- Backs a live copper bar at the front of a reactor coil, and sets how far the bar stands from the earthed frame.
- Datum: front face of the coil's former; y forward, z from the coil's mid-height.
- Behind: the former, flat over x = ±23, ending at z = ±82.
- In front: a bar 32 x 6 mm, upright. From z = 73 it bends forward, with a 12 mm outside radius. Foil is wound tight over it and presses it on the pad.
- From the bar's edges the foil runs back to the coil's sides at x = ±34.5. Cooling air must rise between foil and former.
- Earthed bolt heads above reach y = 7 and down to z = 98. At least 5.5 mm of air is needed; more is welcome.
- The coil's lower end is at z = -76; nothing may hang below it.
- Class F heat. 1,800 a year.

This is a block under steady pressure, next to hot copper, that has to insulate. GPO-3 laminate bar, sawn to length, needs no other work.

Its thickness, 13 mm, does two things. The bar's bend stays more than 18 mm from the nearest bolt head. It also pushes the foil forward, so that an open passage is left on each side of the pad, between former and foil.

Width is 36 mm: 2 mm more than the bar on each side, so the bar is backed to its edges, and inside the former's 46 mm flat.

It is 158 mm long, from the coil's lower end at z = -76 to the former's top at z = 82. The bar is therefore supported along its whole straight part, up to the bend.

CAD program (build123d, mm):

```python
"""Terminal pad. Backs the copper bar and holds it off the earthed frame. Cooling air rises on both sides of it, clear of the bar's bent end.

The origin is the middle of the pad's lower end: y = 6.5, z = -76 from the brief's datum.
"""

from build123d import *

FORMER_H = 164              # from z = -82 to 82 in the brief
PAD_W, PAD_T = 36, 13
FOIL_H = 140
MARGIN = 6                  # insulation above and below the foil
COIL_H = FOIL_H + 2 * MARGIN
PAD_H = (FORMER_H + COIL_H) / 2
STANDING = (Align.CENTER, Align.CENTER, Align.MIN)

with BuildPart() as pad:
    Box(PAD_W, PAD_T, PAD_H, align=STANDING)

result = pad.part
```
